Design the outboard fitting of a drone arm's folding joint, 1,600 a year. Datum: the butt face at x = 0 on the tube's axis, x outboard, z up.

- The inboard fitting has a half-round tongue on the -y side, reaching x = 32, and five hinge fingers, 4.2 mm thick at 8.4 mm pitch, the middle one at z = 0. They share an upright M5 bolt at x = 0, y = 31, with a disc spring that presses them together. Inboard of the butt face the fitting is a round barrel, 44.2 mm across.
- A locking sleeve slides over both fittings. Its bore is 44.0 mm at x = 13 and narrows outboard at 2 degrees a side. It needs an M42 x 2 thread from x = 40 to 63.
- The outboard tube is 35 mm across, starts at x = 4 and is bonded in. A 3 mm pin at x = 22, on the +y side, clocks it.
- Leads in a 10 mm bundle pass through the middle.

Full thrust bends the joint upward with 38 N m. The arm swings 130 degrees toward +y and must stop there. Expect rain and crop chemicals.

Half shell, hinge fingers and tube socket in one piece call for a moulding, and 1,600 a year carries the mould. I use PA6 with 30 % glass. The thread and the 35.2 mm tube seat are turned afterwards, so that they run true to each other.

Up to x = 32 the fitting is a half shell on the +y side, facing the tongue. Beyond that it is a full ring, to x = 70, which gives the tube 38 mm of bond all round and another 28 mm on one side. The outside follows the sleeve's 2 degree cone, so tightening wedges the two halves together.

Four fingers fit between the inboard five. I expect them to carry about half of the 38 N m, so they are tied together under the knuckle, with round slot floors and a 1.2 mm radius at their backs. My estimate is 70 MPa there, to be tested. Small blind holes core out the thick roots. A nose on the fingers makes the stop, against the inboard fitting's barrel. The middle of its round tip, 3 mm in radius, lies 9.4 mm from the bolt's axis. At 130 degrees the tip is then 28 - 9.4 x 0.643 = 21.96 mm from the tube's axis, and the barrel reaches 21.92 mm there, so the arm stops within half a degree. At 8.9 mm the nose would still be 0.35 mm clear and land at 133.

CAD program (CadQuery, mm):

```python
"""Fold leaf."""

import math
import cadquery as cq

DRAFT, SEAT_DRAFT, SHUT_OFF = 1.5, 0.6, 3  # on mouldings; on their long bores and fingers; where a mould's halves shut on each other
LEAD, TUBE_PLAY = 0.4, 0.2  # lead-in chamfer; what a bore is larger than a stock tube that is bolted or glued in it
OUTER_D = 35
FOLD_BORE, SHELL_D, TONGUE_L, FOLD_GAP = 33.9, 44.4, 32, 0.3  # the two half shells
CONE_FROM = 10
CONE_ANGLE = 2
PIN_Y, KNUCKLE_R, FINGER_T = 31, 6.5, 4.2  # the fingers lie on each other, and a disc spring gives them their friction
NOSE_L = 9.4  # from the bolt to the middle of the nose's tip, which stops the arm at 130 degrees
NOSE_TIP_R = 3
LOCK_D = 42
LOCK_RELIEF = 39.4
LOCK_THREAD = (40, 63)
LEAF_SHOULDER = 35
LEAF_L = 70
LEAF_FLOOR = 4
SLOT_FLOOR, FINGER_ROOT_R = (24.7, 4.3), 1.2  # the round floors between its fingers, middle and diameter, and the radius at their backs
LEAF_CORE, LEAF_CORE_YS = (2, 6), (20.2, 18.8, 16.3)  # blind holes core out the roots of its fingers
TUBE_PIN_X = 22
TUBE_PIN_HOLE = 3.1
X = (1, 0, 0)


def tan(degrees):
    return math.tan(math.radians(degrees))


def rod(at, along, d, length, draft):
    """A round rod from a point along a direction; with draft it narrows that way."""
    return cq.Solid.makeCone(d / 2, d / 2 - length * tan(draft), length, cq.Vector(*at), cq.Vector(*along))


def turned(points):
    """A profile of (x, radius), revolved round the x axis."""
    return cq.Workplane("XY").polyline(points).close().revolve(360, (0, 0, 0), X)


def finger_plan(back):
    """The side view of the fingers: knuckle, nose and root."""
    rise = (KNUCKLE_R - NOSE_TIP_R) / NOSE_L
    run = math.sqrt(1 - rise**2)
    tip_y = PIN_Y + NOSE_L
    knuckle = (
        cq.Workplane("XY")
        .moveTo(KNUCKLE_R * run, PIN_Y + KNUCKLE_R * rise)
        .lineTo(NOSE_TIP_R * run, tip_y + NOSE_TIP_R * rise)
        .threePointArc((0, tip_y + NOSE_TIP_R), (-NOSE_TIP_R * run, tip_y + NOSE_TIP_R * rise))
        .lineTo(-KNUCKLE_R * run, PIN_Y + KNUCKLE_R * rise)
        .threePointArc((0, PIN_Y - KNUCKLE_R), (KNUCKLE_R * run, PIN_Y + KNUCKLE_R * rise))
        .close()
        .extrude(30, both=True)
    )
    root = (
        cq.Workplane("XY")
        .polyline([(0, 14), (back, 14), (back, 24), (5.5, PIN_Y + 3), (0, PIN_Y)])
        .close()
        .extrude(30, both=True)
    )
    return knuckle.union(root)


def fingers(plan, count):
    """Hinge fingers of that plan, every other pitch; they are thickest on the butt face."""
    thin = 20 * tan(SEAT_DRAFT)
    part = cq.Workplane("XZ")
    for k in range(count):
        z = (2 * k - count + 1) * FINGER_T
        section = [(x, z + side * (FINGER_T / 2 - (thin if x else 0))) for side in (-1, 1) for x in (-20 * side, 0, 20 * side)]
        part = part.polyline(section).close().extrude(50, both=True)
    return part.intersect(plan)


def half_shell_room(side):
    """What a half shell leaves open on this side of the split, where the two bear on each other."""
    far, end = side * 50, TONGUE_L + FOLD_GAP
    lean = end / 2 * tan(SHUT_OFF)
    return cq.Workplane("XY").polyline([(0, lean), (end, -lean), (end, far), (0, far)]).close().extrude(50, both=True)


def shell_r(x):
    """The radius of the half shells, and of the sleeve's bore, so far from the butt face."""
    return SHELL_D / 2 - min(x, CONE_FROM) * tan(SEAT_DRAFT) - max(x - CONE_FROM, 0) * tan(CONE_ANGLE)


def shell_blank(*rest):
    """Round the x axis: up to the cone, and on through these (x, radius)."""
    return turned([(0, 0), *((x, shell_r(x)) for x in (0, CONE_FROM)), *rest, (rest[-1][0], 0)])


def leaf_cores():
    return [(0, y, side * k * FINGER_T) for k, y in enumerate(LEAF_CORE_YS, 1) for side in (1, -1)]


def finger_roots(plan, back, count):
    """What ties so many fingers together under the knuckle: the slots have round floors, and the back runs into the shell with a radius."""
    r = FINGER_ROOT_R
    toe, half, (y, d) = back + r, (count - 0.5) * FINGER_T, SLOT_FLOOR
    foot = shell_r(toe + r)
    cove = (
        cq.Workplane("XY")
        .moveTo(back - r, foot - r)
        .lineTo(toe, foot - r)
        .lineTo(toe, foot)
        .threePointArc((toe - r * math.sqrt(0.5), foot + r - r * math.sqrt(0.5)), (back, foot + r))
        .lineTo(back - r, foot + r)
        .close()
        .revolve(360, (0, 0, 0), X)
    )
    band = [(x, side * (half - x * tan(SEAT_DRAFT))) for x, side in ((0, 1), (0, -1), (TONGUE_L, -1), (TONGUE_L, 1))]
    roots = plan.union(cove).intersect(cq.Workplane("XZ").polyline(band).close().extrude(-y))
    for k in range(1, count):
        roots = roots.cut(rod((0, y, (2 * k - count) * FINGER_T), X, d, TONGUE_L, -SEAT_DRAFT))
    return roots


def fold_leaf_moulding():
    back = CONE_FROM - FOLD_GAP
    plan = finger_plan(back)
    leaf = (
        shell_blank((LEAF_SHOULDER, shell_r(LEAF_SHOULDER)), (LEAF_L, shell_r(LEAF_SHOULDER) - (LEAF_L - LEAF_SHOULDER) * tan(SEAT_DRAFT)))
        .cut(half_shell_room(-1))
        .union(finger_roots(plan, back, 4))
        .union(fingers(plan, 4))
        .cut(rod((0, 0, 0), X, FOLD_BORE, LEAF_L, -SEAT_DRAFT))
    )
    for core in leaf_cores():
        leaf = leaf.cut(rod(core, X, *LEAF_CORE, DRAFT))
    return leaf


def leaf_end_profile():
    """(radius, x) of the leaf's turned end, from its tip back to the shoulder."""
    neck, (start, end) = LOCK_RELIEF / 2, LOCK_THREAD
    return [(neck - LEAD, LEAF_L), (neck, LEAF_L - LEAD), (neck, end + LOCK_D / 2 - neck), (LOCK_D / 2, end), (LOCK_D / 2, start), (neck, start), (neck, LEAF_SHOULDER)]


tube_bore = cq.Workplane("YZ", origin=(LEAF_FLOOR, 0, 0)).circle((OUTER_D + TUBE_PLAY) / 2).extrude(LEAF_L)
bolt_hole = cq.Workplane("XY").center(0, PIN_Y).circle(5.1 / 2).extrude(30, both=True)
tube_pin_hole = cq.Workplane("XZ").center(TUBE_PIN_X, 0).circle(TUBE_PIN_HOLE / 2).extrude(-SHELL_D)

leaf = (
    fold_leaf_moulding()
    .cut(turned([(x, r) for r, x in [*leaf_end_profile(), (30, LEAF_SHOULDER), (30, LEAF_L)]]))
    .cut(tube_bore)
    .cut(rod((LEAF_L, 0, 0), (-1, 0, 0), OUTER_D + TUBE_PLAY + 2 * LEAD, LEAD, 45))
    .cut(bolt_hole)
    .cut(tube_pin_hole)
)

result = leaf
```
